- Links a crank in a figure's body to the outer half of its wing, passing below the wing's root hinge.
- Datum: centre of the crank's eccentric, x along the line to the far pin.
- Crank end: eccentric 10.4 mm wide, between a collar and a loose ring.
- Far end: 1.6 mm pin, 47.8 mm away, in a slot 1.6 mm wide with room for an end of 2.1 mm radius.
- Root hinge: a 6 mm barrel, square to the rod's plane. At the top of the beat its axis lies at x 15.5 mm, only 1.1 mm above the line between the pins.
- The rod follows a groove 3 mm wide under the wing.
- A finger on the wing tip pushes it endwise with 47 N. Otherwise the wing's weight keeps it lightly pushed.
- 100 a year.

Under 47 N of push the question is buckling. At 1 x 2.4 mm and 48 mm long, steel holds π² × 193,000 × 0.2 / 48² = 165 N; printed nylon would give way at 1.5 N. So the rod is laser-cut from 1 mm spring-hard stainless 301, and stays flat.

A straight rod would foul the barrel, which needs 3 mm plus half the rod's width. The shank therefore dips about 4 mm on a 20 mm radius, and passes with about 1 mm to spare. The dip bends it: 47 N × 4.2 mm on 0.96 mm³ is about 205 MPa, which spring-hard sheet bears.

The eyes are 10.7 and 1.7 mm wide, for 0.3 and 0.1 mm of play. The wing's weight takes up that play on one side, so the eyes stand 0.2 mm further apart than the pins. The small end has a radius of 1.9 mm, to fit its slot.

The part in CadQuery (millimetres):

```python
"""Outer rod."""

import math
import cadquery as cq

SPLAY = 10  # both hinges of a wing open toward the nose
ROOT_X = 29
ELBOW_X = 29.5
ELBOW_Z = 1
MODULE = 1
TEETH = 17
FACE = 5
EXTRA_SPACING = 0.45
GEAR_Y, CRANK_Z = 25, -5.5  # the gears' backs, aft from the root hinge's front end, and their axes, up from the hinge's axis
CRANK_X = (MODULE * TEETH + EXTRA_SPACING) / 2 + (GEAR_Y - FACE / 2) * math.tan(math.radians(SPLAY)) - ROOT_X / math.cos(math.radians(SPLAY))
OUTER_THROW = 2.25
OUTER_PIN_D = 10.4
PHASE, LAG = -120, 30  # with the wings level the beat is low in its upstroke, so the tips pass 15 over the desk; the outer eccentric trails
OUTER_PIN = (OUTER_THROW * math.cos(math.radians(PHASE - LAG)), OUTER_THROW * math.sin(math.radians(PHASE - LAG)))
ROD_THICK = 1
ROD_WIDE = 2.4
ROD_RIM = 1.1
ROD_KNEE, ROD_KNEE_R = (15, -4.6), 20  # the outer rod ducks under the root barrel, then lies close under the wing
EYE_PLAY, SMALL_END_PLAY = 0.3, 0.1  # the wings' weight keeps each rod pushed home on both pins, so it is longer by half of these
OUTER_HORN = (-0.5, -5)
SMALL_END_R = 1.9
CLEVIS_PIN_D = 1.6
ROD_BLEND = 1.5
OUTER_ROD = [(CRANK_X + OUTER_PIN[0], CRANK_Z + OUTER_PIN[1]), (ELBOW_X + OUTER_HORN[0], ELBOW_Z + OUTER_HORN[1])]

length = math.dist(*OUTER_ROD) + (EYE_PLAY + SMALL_END_PLAY) / 2
eye_r = (OUTER_PIN_D + EYE_PLAY) / 2 + ROD_RIM
half = ROD_WIDE / 2

# the rod's two straight runs, and how far the bend reaches from the knee
run_in = math.atan2(ROD_KNEE[1], ROD_KNEE[0])
run_out = math.atan2(-ROD_KNEE[1], length - ROD_KNEE[0])
bend = ROD_KNEE_R * math.tan((run_out - run_in) / 2)
eye_reach = math.sqrt(eye_r**2 - half**2)
small_reach = math.sqrt(SMALL_END_R**2 - half**2)


def beside(start, angle, along, side):
    """The point so far along a run from start, and so far to its left."""
    return (
        start[0] + along * math.cos(angle) - side * math.sin(angle),
        start[1] + along * math.sin(angle) + side * math.cos(angle),
    )


result = (
    cq.Workplane("XY")
    .moveTo(*beside((0, 0), run_in, eye_reach, half))
    .threePointArc((-eye_r, 0), beside((0, 0), run_in, eye_reach, -half))
    .lineTo(*beside(ROD_KNEE, run_in, -bend, -half))
    .tangentArcPoint(beside(ROD_KNEE, run_out, bend, -half), relative=False)
    .lineTo(*beside((length, 0), run_out, -small_reach, -half))
    .threePointArc((length + SMALL_END_R, 0), beside((length, 0), run_out, -small_reach, half))
    .lineTo(*beside(ROD_KNEE, run_out, bend, half))
    .tangentArcPoint(beside(ROD_KNEE, run_in, -bend, half), relative=False)
    .close()
    .extrude(ROD_THICK / 2, both=True)
)

# blend the rod into both eyes
result = (
    result.edges("|Z")
    .filter(lambda e: e.Center().x < eye_r or e.Center().x > length - SMALL_END_R)
    .fillet(ROD_BLEND)
)

pins = (
    cq.Workplane("XY")
    .circle((OUTER_PIN_D + EYE_PLAY) / 2)
    .moveTo(length, 0)
    .circle((CLEVIS_PIN_D + SMALL_END_PLAY) / 2)
    .extrude(ROD_THICK, both=True)
)
result = result.cut(pins)
```
